We need the tread for the driven wheels of a household robot vacuum, two per robot and 200,000 a year.

It sits on an ABS hub rim 19.4 mm wide, whose outside tapers from 58.0 mm at the outboard edge to 57.6 mm at the inboard edge. The axle runs 34 mm above the floor. On each side of the wheel's middle there is 11 mm of room before something fixed.

One wheel carries up to 15 N and drives with 0.2 N m, or 0.9 N m for a moment when it climbs or jams. It must grip smooth tiles and low carpet, leave no marks, and not creep round or off the rim.

Grip and a lasting hold on the rim decide this part. I mould TPU directly over the hub, so nothing has to be stretched on or glued. At 0.9 N m the joint carries 0.9 / 0.029 = 31 N over about 3,500 mm², under 0.01 MPa.

The outside radius is 34 mm and the width 20 mm, which leaves 1 mm at each side. Two rows of 18 blocks, 2 mm deep, give edges for carpet. About 3 mm of rubber remains under the gaps.

The rows are staggered by half a pitch, so a block in one row faces a gap in the other and the wheel runs smoothly on tiles. Between them a narrow ring stays whole. The mould parts on that ring, and each half draws its own row of gaps out sideways without slides. The tread falls 0.15 mm from the middle to near each edge, which also helps it release.

The part in build123d (millimetres):

```python
"""Tyre, about the wheel's axle. z points outboard, and the wheel's middle lies at z = -11.2."""

from functools import cache
from math import cos, radians, sin
from build123d import *

DRAFT = 0.6
SUB = Mode.SUBTRACT
WHEEL_R, WHEEL_W, WHEEL_X, RIM_R, TREAD_BLOCKS, TREAD_DEPTH = 34.0, 20.0, 106.0, 29.0, 18, 2.0
ARM_X = 117.2


def polar(r, angle, about=(0, 0)):
    return (about[0] + r * cos(radians(angle)), about[1] + r * sin(radians(angle)))


def figure(points=(), discs=(), r=0.0, grow=0.0):
    """A polygon and discs (centre, radius) as one outline, its corners rounded by r, grown all round."""
    with BuildSketch() as sketch:
        if points:
            turn = sum(a[0] * b[1] - a[1] * b[0] for a, b in zip(points, [*points[1:], points[0]]))
            Polygon(*(points if turn > 0 else points[::-1]), align=None)
        for at, radius in discs:
            with Locations(at):
                Circle(radius)
        if r:
            fillet(corners(sketch.face()), r)
        if grow:
            offset(amount=grow)
    return sketch.sketch


def corners(face):
    """The vertices at which an outline turns sharply."""
    found = []
    for v in face.vertices():
        ways = [e.tangent_at(t) for e in face.edges() for t in (0, 1) if (e.position_at(t) - Vector(v)).length < 1e-4]
        if abs(ways[0].dot(ways[1])) < 0.9995:
            found.append(v)
    return found


def pad(outline, z0, z1, draft=DRAFT):
    """The outline, at its size at z0, extruded to z1; it narrows on the way by the draft."""
    face = outline.faces()[0]
    solid = Solid.extrude(face.moved(Pos(0, 0, z0)), (0, 0, z1 - z0))
    if not draft:
        return solid
    sides = [f for f in solid.faces() if abs(f.normal_at().Z) < 0.5]
    return solid.draft(sides, Plane((0, 0, z0), z_dir=(0, 0, 1 if z1 > z0 else -1)), draft)


HUB_FACE = WHEEL_X - ARM_X  # the wheel's middle; z = 0 is the near face of the arm that carries the wheel, on its outboard side


@cache
def make_tyre():
    z0, z1 = HUB_FACE - WHEEL_W / 2, HUB_FACE + WHEEL_W / 2
    pitch = 360 / TREAD_BLOCKS
    gap = figure([polar(r, a * pitch) for r, a in ((WHEEL_R - TREAD_DEPTH, -0.22), (WHEEL_R + 1, -0.28), (WHEEL_R + 1, 0.28), (WHEEL_R - TREAD_DEPTH, 0.22))])
    with BuildPart() as tyre:
        with BuildSketch(Plane.XZ):
            Polygon((RIM_R - 0.2, z0 + 0.3), (WHEEL_R - 1, z0), (WHEEL_R - 0.15, z0 + 0.8), (WHEEL_R, HUB_FACE), (WHEEL_R - 0.15, z1 - 0.8), (WHEEL_R - 1, z1), (RIM_R, z1 - 0.3), align=None)
        revolve()
        for z, end, shift in ((z0, HUB_FACE - 0.4, 0), (z1, HUB_FACE + 0.4, 0.5)):
            notch = pad(gap, z, end)
            add([notch.moved(Rot(0, 0, (k + shift) * pitch)) for k in range(TREAD_BLOCKS)], mode=SUB)
    return tyre.part


result = make_tyre()
```
